- Hangs under a load cell and passes the force of four springs into it. The cell must read all of that force.
- Datum: the cell's axis; x along the row of springs, mm.
- Cell: M6 thread on the axis, with a contact face 14 across.
- Guide shafts, 16 across, run through at x = ±32. They belong to the moving head.
- On each shaft, one spring presses from below and one from above. Both are 22 outside; the inner diameters are 17.6 below and 18.4 above.
- The lower springs push with up to 125 N each. At the end of travel a rubber ring, 16.4 inside and 28 outside, meets the underside round the axis, with up to 1,000 N.
- A housing wall stands 17 in front of the row.
- One for each machine, 60 a year.

If the bridge rubbed on a guide shaft, some of the force would bypass the cell. The holes are therefore 17.5 mm, 0.75 mm clear of the shafts all round, yet still smaller than the springs' inner diameters, so that every coil end sits on metal.

The outline is a slot shape, 90 × 26 mm, with its round ends centred on the holes. That leaves a 2 mm rim outside each spring and 4 mm to the housing wall.

I mill it 8 mm thick from aluminium flat bar. Two springs of 125 N at 32 mm bend the middle with 4 N m. Across the 6.6 mm screw hole that is about 19 MPa. The buffer's 1,000 N arrives close round the axis and adds at most 500 N × 7 mm, or another 17 MPa. One M6 screw holds the bridge, and the shafts' holes need no thread or bush.

The model, in OpenSCAD:

```openscad
// Spring bridge.
// Hangs on the load cell, between the two pairs of springs.

$fn = 96;

CLEARANCE_M6 = 6.6;  // ISO 273, medium
BRIDGE = [90, 26, 8];
SPRING_SPAN = 64;
FLOAT_SHAFT_D = 16;
FLOAT_SHAFT_PLAY = 1.5;
eps = 0.01;

module drill(places, d, depth) {
    for (p = places)
        translate([p[0], p[1], -eps])
            cylinder(d = d, h = depth + 2 * eps);
}

function both(size) = [-size / 2, size / 2];

module spring_bridge() {
    difference() {
        linear_extrude(BRIDGE[2])
            hull()
                for (x = both(BRIDGE[0] - BRIDGE[1]))
                    translate([x, 0])
                        circle(d = BRIDGE[1]);
        drill([for (x = both(SPRING_SPAN)) [x, 0]], FLOAT_SHAFT_D + FLOAT_SHAFT_PLAY, BRIDGE[2]);
        drill([[0, 0]], CLEARANCE_M6, BRIDGE[2]);
    }
}

spring_bridge();
```
